Behind the shelves of a plasma asher stand two upright conductors, one live and one grounded, and one part is wanted for both, 300 a year. Each is held at two M4 threads 176 mm apart and takes shelf tongues 13.5 mm wide and 3 mm thick, whose undersides lie 60.55, 108.15 and 155.75 mm above the lower thread on the grounded side and 85.95 and 133.55 mm on the live side; a spring clip over each tongue needs two 2 mm rivets, 9 mm apart and 8 mm above the tongue's middle. The conductor carries up to 14 A at 13.56 MHz in oxygen plasma, stops each shelf's inward slide at shoulders 25.5 mm wide over both, and must refuse the tongue of a grounded shelf that is put in upside down on the live side.

Both sets of levels fit one row of slots at a pitch of 23.8 mm, if the grounded bar is set 0.8 mm down and the live one 0.8 mm up. The screw holes are therefore upright slots 8.1 mm long, which also leave 1 mm each way to bring the slot floors to the tongues. The same shift is the safeguard: the tongue of a grounded shelf turned over meets the live bar 1.6 mm below the slot's floor. But that stops only a shelf that lies at its level: lifted by 1.6 to 2.6 mm, the tongue would go into an open slot and short the live bar to ground. The three slots at the grounded levels are therefore knock-outs: the laser leaves a piece in each, held by a tab 1.5 mm high at either end. On the live bar the pieces stay in, flush with the front, and a lifted tongue meets metal too. On the grounded bar they are pressed out before the clips are riveted on; what is left of the tabs lies at the slot's ends, clear of the tongue. In 5052-H32 the two tabs, 9 mm² together, shear at about 1.2 kN: a punch in a bench press frees a piece, a push by hand doesn't. A refused shelf stands 14 mm too far out and has to be turned over: left there, its tongue touches the live bar.

Each slot is 18 x 4 mm with round ends. Its floor is flat for 14 mm, enough for the 13.5 mm tongue. At a width of 30 mm, the shelf's shoulders land on 3.75 mm of metal at each side of the slot.

The bar is laser-cut from 3 mm aluminium and stays bare to conduct. RF current runs in the outer 0.03 mm or so, so the thickness serves stiffness. The row has seven slots.

The part in CadQuery (millimetres):

```python
"""Bus bar, upright as it stands; the shelves come from +y.

z = 0 lies 84 mm above the middle of the lower screw slot. That middle stands 0.8 mm below the lower thread on the grounded side, and 0.8 mm above it on the live side.
The shelves lie on pegs: the grounded ones on metal, 9.5 mm thick, and the live ones on ceramic, 12.7 mm thick.
"""

import cadquery as cq

CLEAR = {2.5: 2.9, 3: 3.4, 3.5: 3.9, 4: 4.5, 5: 5.5, 6: 6.6}
PEG_D = 9.5
CERAMIC_D = 12.7
PEG_TOP, PEG_PITCH = 67, 23.8
PEG_Z = [PEG_TOP - k * PEG_PITCH for k in range(5)]  # grounded and powered in turn, from the top
SHELF_T = 3
SHELF_Z = [z + (CERAMIC_D if k % 2 else PEG_D) / 2 + SHELF_T / 2 for k, z in enumerate(PEG_Z)]
SLOT_W, SLOT_H = 18, 4
BAR_W = 30
BAR_T = 3
BAR_LOW, BAR_HIGH = -84, 92
BAR_KEY = (CERAMIC_D - PEG_D) / 4  # the power bar stands so much higher and the ground bar lower: a grounded shelf turned over meets the live one below its slot's floor
BAR_SET = BAR_KEY + 1  # a bar is set up or down until the tongues lie on the floors of its slots
CLIP_RIVET_X = 4.5
CLIP_RIVET_Z = 8
RIVET_HOLE = 2.1
BAR_SLOTS = [SHELF_Z[0] + BAR_KEY - k * PEG_PITCH for k in range(7)]
KNOCKOUTS = [(0, z + (SLOT_H - SHELF_T) / 2) for z in BAR_SLOTS[:5:2]]  # at the grounded levels: they stay in the live bar and are pressed out of the grounded one
KNOCKOUT_SLIT, KNOCKOUT_TAB = 0.3, 1.5  # the laser's cut round each, and the height of the tabs at its ends
BAR_RIVETS = [(a * CLIP_RIVET_X, z + b * CLIP_RIVET_Z) for z in BAR_SLOTS for a in (-1, 1) for b in (-1, 1) if z + b * CLIP_RIVET_Z > BAR_LOW + CLIP_RIVET_Z]

bar = (
    cq.Workplane("XZ")
    .moveTo(0, (BAR_HIGH + BAR_LOW) / 2)
    .rect(BAR_W, BAR_HIGH - BAR_LOW + 20)
    .extrude(-BAR_T)
    .edges("|Y")
    .fillet(13)
    .pushPoints([(0, z + (SLOT_H - SHELF_T) / 2) for z in BAR_SLOTS])
    .slot2D(SLOT_W, SLOT_H)
    .cutBlind(-BAR_T)
    .pushPoints(KNOCKOUTS)
    .rect(SLOT_W + 1, KNOCKOUT_TAB)  # runs into the bar at both ends
    .extrude(-BAR_T)
    .pushPoints(KNOCKOUTS)
    .slot2D(SLOT_W - 2 * KNOCKOUT_SLIT, SLOT_H - 2 * KNOCKOUT_SLIT)
    .extrude(-BAR_T)
    .pushPoints(BAR_RIVETS)
    .circle(RIVET_HOLE / 2)
    .cutBlind(-BAR_T)
    .pushPoints([(0, BAR_LOW), (0, BAR_HIGH)])
    .slot2D(CLEAR[4] + 2 * BAR_SET, CLEAR[4], 90)
    .cutBlind(-BAR_T)
)

result = bar
```
